Two 3 mm gear pins in a small gearbox need their upper ends steadied against sideways forces of up to 20 N. With the motor axis as datum and X toward the output shaft, the pins stand at (−7.09, 5.95) and (−5.24, −4.39) mm. An 8 mm ring turns round the output shaft at (7, 0). The piece rests on three 3.2 mm pillars on a 31 mm circle at 60, 180 and 300 degrees; M2 screws pass into them, and the housing's screw bosses press down on it. Customers' M3 screws come down on the same circle at 30, 90, 150 degrees and so on, and must pass freely. The housing is 34.6 mm inside at this height, and another boss begins 1.7 mm above the pillars' ends. 200,000 a year.

A flat plate does this, blanked from low-carbon steel and zinc plated. I take 1.5 mm stock: it leaves 0.2 mm under the nearest boss, and 20 N on a 3 mm pin is only 20 / (3 × 1.5) = 4.4 MPa.

The diameter is 34.2 mm, 0.2 mm clear of the housing all round, because the gear pins and not the rim locate it. Six notches 4 mm wide open to the edge and give each M3 screw 0.5 mm on every side. Closed holes of that size would break through the rim.

Pin holes are 3.1 mm, enough to drop over both pins at once while still steadying them. The 8.6 mm hole clears the turning ring by 0.3 mm.

The three 2.2 mm screw holes leave a web of only 0.5 mm to the rim. That is too thin to punch cleanly in this stock, so I drill them after blanking. The web carries little, since the plate is clamped there.

CAD program (CadQuery, mm):

```python
"""Top plate. Six notches clear the mounting screws, which may enter 10 mm before they near a gear."""

from math import acos, atan2, cos, degrees, radians, sin
import cadquery as cq

MOUNT_PCD = 31
OFFSET = 7
MOUNT_ANGLES, PILLAR_ANGLES = range(30, 360, 60), range(60, 360, 120)
TOP_D = 34.2
TOP_T = 1.5
NOTCH_W, TOP_SCREW_HOLE, TOP_PIN_HOLE, TOP_SHAFT_HOLE = 4, 2.2, 3.1, 8.6
MODULE = 0.5
PINIONS, WHEELS = (12, 18, 16), (25, 24, 36)
FIRST_ANGLE = 140


def polar(radius, angle):
    return cq.Vector(radius * cos(radians(angle)), radius * sin(radians(angle)), 0)


def heading(vector):
    return degrees(atan2(vector.y, vector.x))


CENTRES = [MODULE * (pinion + wheel) / 2 for pinion, wheel in zip(PINIONS, WHEELS)]
OUTPUT, FIRST = cq.Vector(OFFSET, 0, 0), polar(CENTRES[0], FIRST_ANGLE)
SPAN = FIRST - OUTPUT
SPREAD = degrees(acos((SPAN.Length**2 + CENTRES[2] ** 2 - CENTRES[1] ** 2) / (2 * SPAN.Length * CENTRES[2])))
SECOND = OUTPUT + polar(CENTRES[2], heading(SPAN) + SPREAD)
PILLARS = [polar(MOUNT_PCD / 2, angle) for angle in PILLAR_ANGLES]

notches = (
    cq.Workplane("XY")
    .polarArray(MOUNT_PCD / 2 + NOTCH_W / 2, MOUNT_ANGLES[0], 360, len(MOUNT_ANGLES))
    .slot2D(2 * NOTCH_W, NOTCH_W)
    .extrude(TOP_T)
)

plate = (
    cq.Workplane("XY")
    .circle(TOP_D / 2)
    .extrude(TOP_T)
    .cut(notches)
    .faces(">Z")
    .workplane(origin=(0, 0, 0))
    .pushPoints([OUTPUT])
    .hole(TOP_SHAFT_HOLE)
    .pushPoints([FIRST, SECOND])
    .hole(TOP_PIN_HOLE)
    .pushPoints(PILLARS)
    .hole(TOP_SCREW_HOLE)
)

result = plate
```
